This housing joins a walking trainer's thigh bar to its knee drive. One design must serve left and right legs.

Datum: the knee axis, z outward from the drum's inner face, y up the thigh.

- Reducer: body 74 mm, flange 95 x 8 seated at z = 32 from the inner side; twelve M3 on an 84 mm circle, the first at 0 degrees.
- Motor cup: 80 mm spigot, under 3 long, entering at z = 58; six M4 on a 94 mm circle, the first at 30 degrees.
- Stop pin: 6 x 20, pressed in from z = 6.5 at radius 53.5, 55 degrees to one side of y, by leg.
- Thigh bar: 32 x 12, round-ended, centred at z = 31, ending at y = 60; M5 x 30 screws at y = 72 and 90.
- Drum cover: bore 119; M3 screws at z = 36, 140 degrees either side of y.
- The shank's link turns below z = 13.
- Peak torque 82 N m.

120 a year.

Reducer and motor must share one axis, so both seats belong in one piece. I mill it from 6061-T6 and bore both seats in one set-up.

The body is a ring 118.6 mm across, inside the cover's bore, from z = 14 to 58. That leaves 1 mm to the turning link. A 74 mm bore centres the reducer, and a 96 mm recess takes its flange. The rim left round the recess is 11.3 mm wide, just enough for the stop pin. At 82 N m the pin pushes with 82 / 0.0535 = 1.5 kN. There is a pin hole on each side of y, so the same housing fits either leg.

A neck 44 mm wide rises to y = 100, with rounded edges where it shows. Its pocket holds 40 mm of the bar, with 0.15 mm of play. The torque presses the bar's edges with about 25 MPa there, so the two screws needn't carry it. But they can't clamp the bar either: the pocket is closed all round, and its walls under the screws, 9 mm thick and more, give a few hundredths of a millimetre at most. With screws alone, the bar stays loose by 0.15 mm and rocks 0.15 / 40, or 0.2 degrees, either way. So I glue it in with epoxy that fills this play, and the screws secure it. Both pieces are degreased first, and the bar is held straight until the epoxy has set; in so thin a layer it bears the 25 MPa easily. Afterwards bar and housing part only with heat, and with the drive taken out. The screws' heads are sunk, and their threads are in the far wall.

The model, in CadQuery:

```python
"""Knee housing."""

import math
import cadquery as cq

SIDES = (-1, 1)
HIP_X, KNEE_X = 220, 214  # inner faces of the drums
KNEE_RANGE = (-2, 112)
PITCH = {3: 0.5, 4: 0.7}
TAP_DRILL = {3: 2.5, 4: 3.3}
CLEARANCE = {5: 5.5}
LEAD_IN = 0.5
SKIN = 2.5  # wall of the printed covers
CORNER_R = 8.5  # inside corners left by a 16 mm cutter
DOWEL_D = 6
PRESS = 0.02
RING_Z = (14, 58)
REDUCER_SEAT = 32
REDUCER_FLANGE_D = 95
REDUCER_BODY_D = 74
REDUCER_PCD = 84
DOG_R = 53.5
DOG_L = 20
DOG_Z = 6.5
CUP_SPIGOT_D = 80
CUP_SPIGOT_L = 3
CUP_PCD = 94
COVER_SCREW_Z = 36
NECK_W, NECK_TOP, NECK_R = 44, 100, 12
NECK_SCREW_Y, NECK_POCKET = (72, 90), 40
KNEE_DRUM_D = 124
COVER_SCREW_ANGLE = 140
SLIDE_W = 32
SLIDE_T = 12
SLIDE_Z = 25
POCKET_PLAY = 0.15  # filled with epoxy, as the screws can't close the pocket
NECK_SLIDE_Z = HIP_X + SLIDE_Z - KNEE_X
NECK_SCREW_SEAT = 46

RING_D = KNEE_DRUM_D - 2 * SKIN - 0.4
RING_H = RING_Z[1] - RING_Z[0]
# The stop dog stands so far from the housing's y that it meets the middle of its slot at half swing.
DOG_ANGLE = sum(KNEE_RANGE) / 2


def polar(radius, angle):
    return radius * math.cos(math.radians(angle)), radius * math.sin(math.radians(angle))


def drill(places, d, depth):
    """Holes go in along -z of a workplane that faces out."""
    return places.circle(d / 2).extrude(-depth)


def tap(places, size, depth):
    """A blind tapped hole, drilled three pitches deeper than its thread."""
    return drill(places, size, depth).union(drill(places, TAP_DRILL[size], depth + 3 * PITCH[size]))


housing = (
    cq.Workplane("XY", origin=(0, 0, RING_Z[0]))
    .circle(RING_D / 2)
    .extrude(RING_H)
    .union(
        cq.Workplane("XY", origin=(0, 0, RING_Z[0]))
        .box(NECK_W, NECK_TOP, RING_H, centered=(True, False, False))
    )
)
housing = (
    housing.edges("|Z")
    .edges(cq.selectors.BoxSelector((-NECK_W, 1, 0), (NECK_W, NECK_TOP - 1, 100)))
    .fillet(CORNER_R)
)

# the neck is rounded where it shows
neck_end = (0, NECK_TOP, sum(RING_Z) / 2)
neck = (
    cq.Workplane("XZ", origin=neck_end)
    .rect(NECK_W, RING_H)
    .extrude(NECK_POCKET)
    .edges("|Y")
    .fillet(NECK_R)
)
around_neck = (
    cq.Workplane("XZ", origin=neck_end)
    .rect(NECK_W + 2, RING_H + 2)
    .extrude(NECK_POCKET)
    .cut(neck)
)
pocket = (
    cq.Workplane("XZ", origin=(0, NECK_TOP, NECK_SLIDE_Z))
    .slot2D(SLIDE_W + POCKET_PLAY, SLIDE_T + POCKET_PLAY)
    .extrude(NECK_POCKET)
)
housing = housing.cut(around_neck).cut(pocket)

# seats for reducer and motor cup, both H7
flange_r = (REDUCER_FLANGE_D + 1) / 2
body_r = REDUCER_BODY_D / 2
spigot_r = CUP_SPIGOT_D / 2
bore = (
    cq.Workplane("XZ")
    .polyline([
        (0, RING_Z[0]),
        (flange_r, RING_Z[0]),
        (flange_r, REDUCER_SEAT),
        (body_r + LEAD_IN, REDUCER_SEAT),
        (body_r, REDUCER_SEAT + LEAD_IN),
        (body_r, RING_Z[1] - CUP_SPIGOT_L),
        (spigot_r, RING_Z[1] - CUP_SPIGOT_L),
        (spigot_r, RING_Z[1] - LEAD_IN),
        (spigot_r + LEAD_IN, RING_Z[1]),
        (0, RING_Z[1]),
    ])
    .close()
    .revolve(360, (0, 0, 0), (0, 1, 0))
)
housing = housing.cut(bore)

reducer_holes = cq.Workplane(
    cq.Plane(origin=(0, 0, REDUCER_SEAT), xDir=(1, 0, 0), normal=(0, 0, -1))
).polarArray(REDUCER_PCD / 2, 0, 360, 12)
cup_holes = cq.Workplane("XY", origin=(0, 0, RING_Z[1])).polarArray(CUP_PCD / 2, 30, 360, 6)
housing = housing.cut(tap(reducer_holes, 3, 9)).cut(tap(cup_holes, 4, 10))

# holes for the stop dog
dogs = (
    cq.Workplane("XY", origin=(0, 0, RING_Z[0]))
    .pushPoints([polar(DOG_R, 90 + s * DOG_ANGLE) for s in SIDES])
    .circle((DOWEL_D - PRESS) / 2)
    .extrude(DOG_Z + DOG_L - RING_Z[0])
)
housing = (
    housing.cut(dogs)
    .faces("<Z")
    .edges("%CIRCLE")
    .edges(cq.selectors.RadiusNthSelector(0))
    .chamfer(LEAD_IN)
)

# holes for the cover
for s in SIDES:
    angle = 90 + s * COVER_SCREW_ANGLE
    cover_hole = cq.Workplane(
        cq.Plane(
            origin=(*polar(RING_D / 2, angle), COVER_SCREW_Z),
            xDir=(0, 0, 1),
            normal=(*polar(1, angle), 0),
        )
    )
    housing = housing.cut(tap(cover_hole, 3, 7))

screws = cq.Workplane("XY", origin=(0, 0, RING_Z[1])).pushPoints([(0, y) for y in NECK_SCREW_Y])
housing = (
    housing.cut(drill(screws, 5, RING_H))  # M5 in the far wall
    .cut(drill(screws, CLEARANCE[5], RING_Z[1] - NECK_SLIDE_Z))
    .cut(drill(screws, 9.5, RING_Z[1] - NECK_SCREW_SEAT))
)

result = housing
```
